Needed: an earthing contact between a slot bracket and a server's lid, along the rear edge above the slot. 50,000 a year.

The bracket's top is flat galvanised steel. Take z from that top face, y forward from the outside of the bracket's rear wall, and x from the riser board's middle. The wall's rounded top edge runs from x 4 to 66; the flat begins at y 2. Behind the edge the flat is narrow, but from x 5.8 to 13 it reaches y 41.5. Keep its openings free: 3.2 mm holes at x 16, y 14.2 and x 39, y 8.3, and a slot 2.4 x 17 at x 9, y 21.

The closed lid lies at z 0.35. It must touch along the whole edge despite a few tenths of unevenness, and open and close for the server's life without the contact taking a set.

With only 0.35 mm under the lid, the contact has to be thin strip: 0.1 mm stainless spring steel 301, stamped in a progressive die and laser welded to the bracket behind the fingers' roots.

Four slits 0.4 wide divide the edge into five fingers, so each follows the lid by itself. They start at y 6 and rise at 8 degrees to about z 0.76; the lid presses them down by 0.4. With a lever of 4.9 the root sees 3 x 190,000 x 0.1 x 0.4 / (2 x 4.9²), about 475 MPa, which hard-rolled 301 bears without a set. Together they press with about 10 N.

The tips curl over the bracket's edge and end 2.1 mm below its top, so the lid meets a round surface and no raw edge. The curl is whole across every finger, the two wide ones too. Pressed down by 0.4, a finger's end turns by 3 x 0.4 / (2 x 4.9) = 0.12 rad, or 7 of its 8 degrees, so a window in the curl that starts 0.3 mm short of the crest would bring its cut edge up against the lid and scrape it.

The flat part follows the bracket's top and repeats its holes and slot.

CAD program (FreeCAD, mm):

```python
"""Shield spring. Lies on the low-profile bracket. Five fingers rise from it and curl over its edge; the server's lid presses them down by 0.4.

x is the brief's. The outside of the bracket's rear wall, the brief's y 0, is at y = 3 here, and the bracket's top face, its z 0, at z = 35.9.
"""

import math

import FreeCAD as App
import Part
from FreeCAD import Vector

SHEET, BEND_R = 1.0, 1.0
R = BEND_R + SHEET
SHIELD_T = 0.1
BOARD_T = 1.57
FACE = BOARD_T / 2
LOW_SEAT = 67.5
TOP = 36
SHORT_STANDOFF = 3
TAB_X = FACE + SHORT_STANDOFF  # outside of the two tabs that carry the low-profile bracket
LOW_TOP = TOP - SHIELD_T
LOW_EAR_X = FACE + LOW_SEAT
LOW_TOP_HOLES, LOW_TOP_SLOT = [(16, 17.2), (39, 11.3)], (9, 24, 2.4, 17)
LOW_LIP = (13, 37)
SIDE_Y = (11.5, 44.5)
SHIELD_X, SHIELD_SLITS = 34.5, (4.2, 24.7)
FINGER_ROOT_Y, FINGER_RISE, FINGER_L, FINGER_R = 9, 8, 4.5, 1  # the fingers' rise toward the lid
TIP_ANGLE, TIP_L = 65, 1.8


def outline(*corners):
    """Plate from corners (u, v) and rounded corners (u, v, radius)."""
    points = [Vector(c[0], c[1], LOW_TOP) for c in corners]
    plate = Part.Face(Part.makePolygon(points + points[:1])).extrude(Vector(0, 0, SHIELD_T))
    for u, v, radius in (c for c in corners if len(c) == 3):
        corner = Vector(u, v, TOP - SHIELD_T / 2)
        edge = min(plate.Edges, key=lambda e: e.CenterOfMass.distanceToPoint(corner))
        plate = plate.makeFillet(radius, [edge])
    return plate


def slot(x, y, width, length, z, height):
    """Solid of a slot that runs along y, centred on (x, y)."""
    r, s = width / 2, (length - width) / 2
    a, b = Vector(x + r, y - s, z), Vector(x + r, y + s, z)
    c, d = Vector(x - r, y + s, z), Vector(x - r, y - s, z)
    wire = Part.Wire([
        Part.LineSegment(a, b).toShape(),
        Part.Arc(b, Vector(x, y + s + r, z), c).toShape(),
        Part.LineSegment(c, d).toShape(),
        Part.Arc(d, Vector(x, y - s - r, z), a).toShape(),
    ])
    return Part.Face(wire).extrude(Vector(0, 0, height))


def from_hub(hub, radius, slope, along=0):
    """Point (y, z) at radius above the hub of a bend, where the sheet has this slope, and further along the sheet."""
    a = math.radians(slope)
    return Vector(
        hub.x,
        hub.y + radius * math.sin(a) - along * math.cos(a),
        hub.z + radius * math.cos(a) + along * math.sin(a),
    )


LOW_BEND_X = (4, LOW_EAR_X - R - 0.2)

x0, x1 = LOW_BEND_X
edge_x = TAB_X + R

# Top of the shield, up to the root of the fingers
shield = outline(
    (x0, FINGER_ROOT_Y / 2), (LOW_EAR_X - 0.5, FINGER_ROOT_Y / 2), (LOW_EAR_X - 0.5, 11.5, 3),
    (36, 14.5, 30), (20, 20.5, 9), (16, 34, 2), (LOW_LIP[0], 35, 0.5), (LOW_LIP[0], SIDE_Y[1]),
    (edge_x, SIDE_Y[1]), (edge_x, SIDE_Y[0] - 1.5, 0.5), (x0, SIDE_Y[0] - 1.5, 1),
)
cut_z, cut_h = LOW_TOP - 1, SHIELD_T + 2
for x, y in LOW_TOP_HOLES:
    shield = shield.cut(Part.makeCylinder(1.6, cut_h, Vector(x, y, cut_z)))
shield = shield.cut(slot(*LOW_TOP_SLOT, cut_z, cut_h))
shield = shield.cut(Part.makeBox(LOW_EAR_X + R, FINGER_ROOT_Y, cut_h, Vector(0, 0, cut_z)))

# Fingers: a bend up at the root, a straight rise, a curl over the crest and a straight tip
root = Vector(x0, FINGER_ROOT_Y, TOP + FINGER_R)
crest = from_hub(root, -FINGER_R - R - SHIELD_T, FINGER_RISE, FINGER_L)
middle = (FINGER_RISE - TIP_ANGLE) / 2

top = [
    from_hub(root, -FINGER_R, 0),
    from_hub(root, -FINGER_R, FINGER_RISE / 2),
    from_hub(root, -FINGER_R, FINGER_RISE),
    from_hub(crest, R + SHIELD_T, FINGER_RISE),
    from_hub(crest, R + SHIELD_T, middle),
    from_hub(crest, R + SHIELD_T, -TIP_ANGLE),
    from_hub(crest, R + SHIELD_T, -TIP_ANGLE, TIP_L),
]
bottom = [
    from_hub(crest, R, -TIP_ANGLE, TIP_L),
    from_hub(crest, R, -TIP_ANGLE),
    from_hub(crest, R, middle),
    from_hub(crest, R, FINGER_RISE),
    from_hub(root, -FINGER_R - SHIELD_T, FINGER_RISE),
    from_hub(root, -FINGER_R - SHIELD_T, FINGER_RISE / 2),
    from_hub(root, -FINGER_R - SHIELD_T, 0),
]
profile = Part.Wire([
    Part.Arc(top[0], top[1], top[2]).toShape(),
    Part.LineSegment(top[2], top[3]).toShape(),
    Part.Arc(top[3], top[4], top[5]).toShape(),
    Part.LineSegment(top[5], top[6]).toShape(),
    Part.LineSegment(top[6], bottom[0]).toShape(),
    Part.LineSegment(bottom[0], bottom[1]).toShape(),
    Part.Arc(bottom[1], bottom[2], bottom[3]).toShape(),
    Part.LineSegment(bottom[3], bottom[4]).toShape(),
    Part.Arc(bottom[4], bottom[5], bottom[6]).toShape(),
    Part.LineSegment(bottom[6], top[0]).toShape(),
])
fingers = Part.Face(profile).extrude(Vector(x1 - x0, 0, 0))
shield = shield.fuse(fingers)

# Slits between the fingers
for x in SHIELD_SLITS:
    for side in (-1, 1):
        corner = Vector(SHIELD_X + side * x - 0.2, 0.2, TOP - 1.5 * R)
        shield = shield.cut(Part.makeBox(0.4, FINGER_ROOT_Y, 3 * R, corner))

result = shield.removeSplitter()
Part.show(result)
```
